On top of a robot's forearm, users connect air and signals for their tools. This part carries those connections, with the valves hanging beneath, and lifts off for service.

Positions in mm from the middle of the forearm's window, which is 66 long and 54 wide:
- Forearm: a flat seat 88 long, with M3 threads at (±39, ±20).
- Valve block, 0.12 kg, against the underside: M3 threads at (−24, −8) and (23, −8). Its six air ports are at x = −11 and 2, y = −18.5, −8 and 2.5. Their fittings are up to 9.4 across and screw in from above.
- Signal socket with an M12 thread at (−15, 18).
- Air bulkhead with an M12 thread at (12, 18).
- Side covers begin 39 mm from the middle.
- It is seen, handled, and has to be white.

Everything here screws to a flat face, so a laser-cut blank does it: 2 mm DC01, powder-coated white. It is stiff enough for 0.12 kg of valves and for a hand plugging in hoses.

The plate is 87 × 64 mm. It leaves 0.5 mm at each end of the seat and laps the window by 10.5 mm lengthwise and 5 mm at the sides.

The air ports stand only 10.5 mm apart. Separate 10 mm holes would leave strips of 0.5 mm, so one opening of 23 × 31 mm frees all six, and the valve block behind closes it. Two 12.4 mm holes take the socket and the bulkhead, with more than 4 mm of metal between them and the opening. Six 3.4 mm holes serve the M3 screws.

CAD program (CadQuery, mm):

```python
"""Outlet plate. The middle of the forearm's window is at x = 290, y = 0; the plate's underside is at z = 0."""

import cadquery as cq

CLEAR = {2.5: 2.9, 3: 3.4, 4: 4.5, 5: 5.5, 6: 6.6, 10: 11}


def corners(du, dv, about=(0, 0)):
    return [(about[0] + a * du / 2, about[1] + b * dv / 2) for a, b in ((-1, -1), (1, -1), (1, 1), (-1, 1))]


def oblong(u0, u1, v0, v1, r, thickness):
    return (
        cq.Workplane("XY")
        .box(u1 - u0, v1 - v0, thickness, centered=(True, True, False))
        .edges("|Z")
        .fillet(r)
        .translate(((u0 + u1) / 2, (v0 + v1) / 2, 0))
    )


BULKHEAD_D = 12
OUTLET_PLATE = 2
OUTLET_SPAN = (246, 334)
OUTLETS = [(x, y) for x in (292, 279) for y in (2.5, -8, -18.5)]
USER_SOCKET, AIR_OUTLET, USER_SOCKET_D = (275, 18), (302, 18), 12
valve_taps = [(266, -8), (313, -8)]
outlet_taps = corners(78, 40, (sum(OUTLET_SPAN) / 2, 0))


def outlet_plate():
    (x0, y0), (x1, y1) = min(OUTLETS), max(OUTLETS)
    return (
        oblong(OUTLET_SPAN[0] + 0.5, OUTLET_SPAN[1] - 0.5, -32, 32, 4, OUTLET_PLATE)
        .cut(oblong(x0 - 5, x1 + 5, y0 - 5, y1 + 5, 4.9, OUTLET_PLATE))
        .cut(cq.Workplane("XY").pushPoints(outlet_taps + valve_taps).circle(CLEAR[3] / 2).extrude(OUTLET_PLATE))
        .cut(cq.Workplane("XY").pushPoints([USER_SOCKET]).circle((USER_SOCKET_D + 0.4) / 2).extrude(OUTLET_PLATE))
        .cut(cq.Workplane("XY").pushPoints([AIR_OUTLET]).circle((BULKHEAD_D + 0.4) / 2).extrude(OUTLET_PLATE))
    )


result = outlet_plate()
```
